On the road, a drone's arms hang down with two propeller blades folded along each tube. Something must keep the blades from swinging and knocking.

Datum: axis of the arm tube, 40 mm in diameter, in a plane square to it, 282 mm from the blade pivots.

- The two blades cross this plane 61 mm out from the tube's axis and 25 mm to either side. Each takes up about 31 mm across and 7 mm in height there, and narrows toward its tip.
- It goes on and off by hand, past the blades' tips.
- On one arm a 59 mm locking sleeve must be passed, to 216 mm from the pivots, where blades are 42 mm across.
- It must hold its own weight on the upright tube in a shaking vehicle, and mark neither blade nor tube.
- It may reach 100 mm out from the tube's axis on the blades' side.
- 10,000 a year; kept outdoors.

Soft contact and little weight call for foam, made to shape in a shut mould as a plate 20 mm thick.

Each blade gets its own closed window, 40 x 18 mm, with a 10 mm web between them. That leaves about 4 mm beside the blade and 5 mm above and below. The 42 mm blades press into the foam. A closed window can't let a blade jump out, and since the holder slides on over the tips it needs no slit.

The clip is bored to 38 mm, so it squeezes the tube by 1 mm a side and friction carries the holder. Its mouth is 33 mm wide and snaps over the tube.

Four triangular reliefs open from the bore and part the clip into five fingers. They can bend outward when the holder is drawn over the 59 mm sleeve, where a solid ring would have to stretch. How often the foam stands that is to be tried.

CAD program (CadQuery, mm):

```python
"""Blade holder. A closed frame round both blades, on a clip that grips the tube.

Z is the tube's axis and runs toward the blade pivots; y points to the blades. The datum plane is the middle of the plate, at z = 10.
"""

import math
import cadquery as cq

FOAM_T, FOAM_CORNER, JAW_CORNER = 20, 8, 3
FOAM_HALF = [(24, -15), (29, -33), (45, -33), (62, 22), (56, 82)]
CLIP_D, CLIP_MOUTH = 38, 33  # it squeezes the tube by 1 a side
NOTCH_W, NOTCH_R, NOTCHES, NOTCH_STEP = 21, (15, 35), 4, 54  # triangular reliefs part the clip into five fingers, which give way over the lock sleeve
WINDOW, WINDOW_Y, WINDOW_WEB, WINDOW_CORNER = (40, 18), 61, 10, 2  # one for each blade


def both_sides(half):
    """An outline from its right half."""
    return [*half, *((-x, y) for x, y in reversed(half) if x)]


def outline(points):
    """A closed polygon."""
    return cq.Sketch().polygon([*points, points[0]])


apex, base = NOTCH_R
throat = (CLIP_MOUTH / 2, -math.sqrt(CLIP_D ** 2 - CLIP_MOUTH ** 2) / 2)
plan = (
    outline(both_sides([(CLIP_MOUTH / 2, 0), throat, *FOAM_HALF]))
    .vertices(cq.selectors.BoxSelector((-100, 1, -1), (100, 100, 1)))
    .fillet(FOAM_CORNER)
    .reset()
    .vertices(cq.selectors.BoxSelector((-100, -100, -1), (100, throat[1] - 1, 1)))
    .fillet(JAW_CORNER)
    .reset()
    .circle(CLIP_D / 2, mode="s")
    .clean()
)
notch = cq.Workplane("XY").placeSketch(
    outline([(apex, 0), (base, -NOTCH_W / 2), (base, NOTCH_W / 2)]).vertices().fillet(1)
).extrude(FOAM_T, taper=-1)
window = cq.Workplane("XY").placeSketch(
    cq.Sketch().rect(*WINDOW).vertices().fillet(WINDOW_CORNER)
).extrude(FOAM_T, taper=-1)

piece = cq.Workplane("XY").placeSketch(plan).extrude(FOAM_T, taper=1)
for i in range(NOTCHES):
    angle = 90 + NOTCH_STEP * (i - (NOTCHES - 1) / 2)
    piece = piece.cut(notch.rotate((0, 0, 0), (0, 0, 1), angle))
for side in (-1, 1):
    piece = piece.cut(window.translate((side * (WINDOW[0] + WINDOW_WEB) / 2, WINDOW_Y, 0)))

result = piece
```
